- Carries the battery in the nose of a model aircraft and takes its strap.
- Datum: wing leading edge x = 0, forward positive; centreline y = 0; ground z = 0.
- Rests on two foam bearers with their tops at z = 12, centred at x = 110 and 198, each about 9 mm wide.
- The pack's underside runs at z = 15.5, on a 2 mm hook-and-loop pad.
- Packs are 34 mm wide and weigh up to 170 g. A 16 mm wide strap passes round pack and tray at x = 156.
- Clear half width inside the pod: 22 mm at x = 104, 18 mm at x = 204.
- Worst load: 5 g, so 8.3 N from the pack.
- 5,000 a year.

Bearers and pad leave 1.5 mm for the thickness, so this is a thin flat plate that must span 88 mm. Laser-cut plywood does that with no tool, and glues well to foam.

With the whole 8.3 N at mid-span, the bending moment is 8.3 × 88 / 4 = 183 N mm. At the strap's notches, 34 mm wide, that gives 183 / 12.75 = 14 MPa. Three-ply birch carries some 60 MPa along its face grain but only about 10 across it, so the trays are cut with the face grain along their length.

The plate is 100 mm long, so it covers both bearers. It tapers from 37 to 33 mm to follow the nose. A notch on each side, 17 mm long, brings the width down to the pack's 34 mm. The strap runs straight down the pack's sides there, and the notch ends keep it from creeping forward or back.

The part in build123d (millimetres):

```python
"""Battery tray. x and y are the aircraft's; z = 0 is the tray's underside, which lies 12 mm above the ground."""

from build123d import *

TRAY_X = (104, 204)
TRAY_T = 1.5
TRAY_Y = 18.5
TRAY_NOSE_Y = 16.5
STRAP_X = 156
STRAP_W = 16
BATTERY = (90, 34, 23)  # 1600 mAh; the bay also takes 2200 mAh, 106 x 34 x 25


def tray_outline():
    """Tapered with the nose, and notched for the strap."""
    (rear, front), a, b, waist = TRAY_X, STRAP_X - STRAP_W / 2 - 0.5, STRAP_X + STRAP_W / 2 + 0.5, BATTERY[1] / 2
    half = [(rear, TRAY_Y), (a, TRAY_Y), (a, waist), (b, waist), (b, TRAY_Y - 0.5), (front, TRAY_NOSE_Y)]
    return [(x, -y) for x, y in half] + half[::-1]


with BuildPart() as tray:
    with BuildSketch():
        Polygon(*tray_outline(), align=None)
    extrude(amount=TRAY_T)

result = tray.part
```
